A double-ended air piston turns a gear beside it. Sizes in mm, along the piston's axis from the gear's axis.

- Bore 15; travel 9.3 each way from the middle; 124 N of thrust at 0.7 MPa.
- Gear: 14 teeth, module 0.8, 20°, shifted +0.5 module, 11 long, centred on the piston; axes 12 apart.
- The bore wall is open or relieved to 9.2 either side. Seals must not run there.
- Two lip seals, 2.8 wide, for a 10.2 groove floor.
- Two split guide rings, 12.8 inside, 14.9 outside, 2.5 wide.
- One end carries a ring magnet, 11 x 5.1 x 2, under a push nut for a 5 mm stud; the cover there is at 37.7. The piston must not weaken its field.
- The other end strikes a steel stop, 6.6 across and 2.5 off axis, at 35.8, with up to 250 N.
- Before the gear goes in, a gauge must set depth and roll.
- 20,000 a year; unlubricated air.

The magnet rules out ordinary steel, and the tooth load rules out aluminium. Cold-drawn 303 stainless is almost non-magnetic and turns freely. Rolling-line contact stress is about 590 MPa, near its limit, so tooth width matters. The gear's shift puts the rack line 6.0 mm from the piston's axis and the tips at 6.8, where the 14.6 mm round is still 5.3 mm wide.

The seal grooves start 19.7 mm from the middle. At full travel they are still 10.4 mm from the gear's axis, clear of the relieved wall. The guide-ring grooves lie just inside them.

The nose is 26.5 mm long, so it meets the stop at 26.5 + 9.3 = 35.8. Its face is 12.6 mm across inside the chamfer and holds the whole off-centre stop. A flat on the nose, parallel to the rack, lets a D-shaped gauge socket set the roll. The opposite end has a 5 mm stub for magnet and push nut.

The part in FreeCAD (millimetres):

```python
"""Rack piston. Its axis is z, with the magnet's stub on top; the teeth face +x. z = 0 is the middle of the rack, level with the gear's axis at mid-travel."""

import math
import FreeCAD as App
import Part
from FreeCAD import Vector

EDGE = 0.3  # broken edges and small lead-ins
LEAD_IN = 0.5
BORE_Y = 12
MODULE, TEETH, SHIFT, PRESSURE_ANGLE, BACKLASH = 0.8, 14, 0.5, 20, 0.05  # the shift sinks the racks to where the pistons are wider
PITCH_R = MODULE * TEETH / 2
RACK_PITCH = math.pi * MODULE
RACK_LINE = BORE_Y - PITCH_R - SHIFT * MODULE  # from the piston's axis
RACK_GAPS = 11
PISTON_D, PISTON_NOSE, PISTON_TAIL, RACK_HALF = 14.6, 26.5, 24, 14.5  # at full travel the stub on the tail ends 0.9 short of its cover
SETTING_FLAT, SETTING_FLAT_L = 5.8, 2.5  # on the nose, parallel to the rack: the timing gauge holds the piston by it
WEAR_AT, WEAR_GROOVE_W, WEAR_GROOVE_D = 16, 2.7, 12.8
SEAL_AT, SEAL_GROOVE_W, SEAL_GROOVE_D = 19.7, 3.2, 10.2
STUB_D, STUB_L = 5, 3.5


def profile(points):
    """A face in the XZ plane through these (x, z) points."""
    corners = [Vector(x, 0, z) for x, z in points]
    return Part.Face(Part.makePolygon(corners + corners[:1]))


flank = math.tan(math.radians(PRESSURE_ANGLE))
half_gap = (RACK_PITCH / 2 + BACKLASH) / 2
tip, root = RACK_LINE + MODULE, RACK_LINE - 1.25 * MODULE

piston_r, stub_r, stub_top = PISTON_D / 2, STUB_D / 2, PISTON_TAIL + STUB_L
grooves = []
for at, width, floor in ((WEAR_AT, WEAR_GROOVE_W, WEAR_GROOVE_D), (SEAL_AT, SEAL_GROOVE_W, SEAL_GROOVE_D)):
    grooves += [(piston_r, at), (floor / 2, at), (floor / 2, at + width), (piston_r, at + width)]
outline = [(0, -PISTON_NOSE), (piston_r - 2 * LEAD_IN, -PISTON_NOSE), (piston_r, -PISTON_NOSE + 2 * LEAD_IN)]
outline += [(r, -z) for r, z in reversed(grooves)] + grooves
outline += [(piston_r, PISTON_TAIL - LEAD_IN), (piston_r - LEAD_IN, PISTON_TAIL)]
outline += [(stub_r, PISTON_TAIL), (stub_r, stub_top - EDGE), (stub_r - EDGE, stub_top), (0, stub_top)]
piston = profile(outline).revolve(Vector(0, 0, 0), Vector(0, 0, 1), 360)

narrow, wide = half_gap - 1.25 * MODULE * flank, half_gap + MODULE * flank
teeth = [(tip + MODULE, -RACK_HALF), (tip, -RACK_HALF)]
for i in range(RACK_GAPS):
    z = (i - (RACK_GAPS - 1) / 2) * RACK_PITCH
    teeth += [(tip, z - wide), (root, z - narrow), (root, z + narrow), (tip, z + wide)]
teeth += [(tip, RACK_HALF), (tip + MODULE, RACK_HALF)]
rack = profile(teeth).translated(Vector(0, -piston_r, 0)).extrude(Vector(0, PISTON_D, 0))
setting_flat = Part.makeBox(piston_r, PISTON_D, SETTING_FLAT_L, Vector(SETTING_FLAT, -piston_r, -PISTON_NOSE))
piston = piston.cut(rack).cut(setting_flat)

result = piston
Part.show(result)
```
